Nylon wear pads sit on the outside corners of two telescoping boom stages, at their tails. Each pad is held by two M10 screws, 80 mm apart along the boom, through a thin side wall. This part gives those screws their thread, inside the stage.

- Walls: 5 mm on one stage, 4 mm on the other, with 11 mm holes.
- Screws reach 14 to 15 mm past the wall's outer face.
- Across the boom, the wall's flat ends 12 mm from the screw line, where the fold to the roof begins.
- Along the boom, measured from midway between the screws, other parts begin 60 mm away.
- Load: a pad pressed with 25 kN can drag with 7.5 kN along the boom when dry.
- The stage's tail stays open, but once the stage is in the boom the screws are worked from outside alone, through 25 mm holes, with nobody to hold a nut inside.
- Eight per machine, 480 a year.

A 4 mm wall holds fewer than three turns of an M10 thread, too few for screws that see 3.75 kN each, back and forth. A strip with both threads, welded inside before the stage is closed, solves this and can never turn or drop.

It is laser-cut from 10 mm S355, the same weldable grade a stage of this kind needs, and tapped M10 at 80 mm centres. The screws engage 9 mm or more of it.

Width is 24 mm, exactly what lies flat before the fold: 12 mm each side of the screw line. Wider, it would ride up on the bend's radius and leave a gap under the screws. Length is 110 mm, which puts 15 mm beyond each hole's centre and stays 5 mm clear of the nearest neighbour. Corners are rounded 5 mm.

CAD program (build123d, mm):

```python
"""Pad backer."""

import math
from build123d import *

PAD_SCREWS = (-40, 40)
X, Y, Z = Vector(1, 0, 0), Vector(0, 1, 0), Vector(0, 0, 1)
WAYS, PLANES = {"x": X, "y": Y, "z": Z}, {"x": Plane.YZ, "y": Plane.XZ, "z": Plane.XY}
CUT = Mode.SUBTRACT


def rounding(before, corner, after, r):
    """Start, middle and end of the arc that rounds a corner."""
    u, v = (before - corner).normalized(), (after - corner).normalized()
    half = math.radians(u.get_angle(v)) / 2
    return corner + u * r / math.tan(half), corner + (u + v).normalized() * (r / math.sin(half) - r), corner + v * r / math.tan(half)


def outline(plane, corners):
    """A sketch through corners (u, v), or (u, v, radius)."""
    p = [Vector(*c[:2]) for c in corners]
    arcs = [rounding(p[k - 1], p[k], p[(k + 1) % len(p)], c[2]) if len(c) > 2 else (p[k],) for k, c in enumerate(corners)]
    edges = []
    for last, arc in zip(arcs[-1:] + arcs, arcs):
        if (arc[0] - last[-1]).length > 1e-6:
            edges.append(Edge.make_line(last[-1], arc[0]))
        if len(arc) == 3:
            edges.append(Edge.make_three_point_arc(*arc))
    with BuildSketch(plane) as sketch:
        add(Face(Wire(edges)))
    return sketch.sketch


def plane_at(axis, a):
    return Plane(WAYS[axis] * a, PLANES[axis].x_dir, PLANES[axis].z_dir)


def slab(axis, a, b, corners, mode=Mode.ADD):
    extrude(outline(plane_at(axis, a), corners), b - a, WAYS[axis], mode=mode)


def plate(axis, a, b, u, v, r=0, mode=Mode.ADD):
    """A rectangle from u[0] to u[1] and v[0] to v[1], with corner radius r."""
    slab(axis, a, b, [(s, t, r) if r else (s, t) for s, t in ((u[0], v[0]), (u[1], v[0]), (u[1], v[1]), (u[0], v[1]))], mode)


def wide(w, middle=0):
    return middle - w / 2, middle + w / 2


def boss(axis, a, b, d, centres=((0, 0),), mode=Mode.ADD):
    with BuildSketch(plane_at(axis, a)) as sketch:
        with Locations(*centres):
            Circle(d / 2)
    extrude(sketch.sketch, b - a, WAYS[axis], mode=mode)


def holes(axis, a, b, d, centres=((0, 0),)):
    boss(axis, a, b, d, centres, CUT)


with BuildPart() as p:
    plate("z", 0, 10, wide(110), wide(24), 5)
    holes("z", 0, 10, 10, [(u, 0) for u in PAD_SCREWS])

result = p.part
```
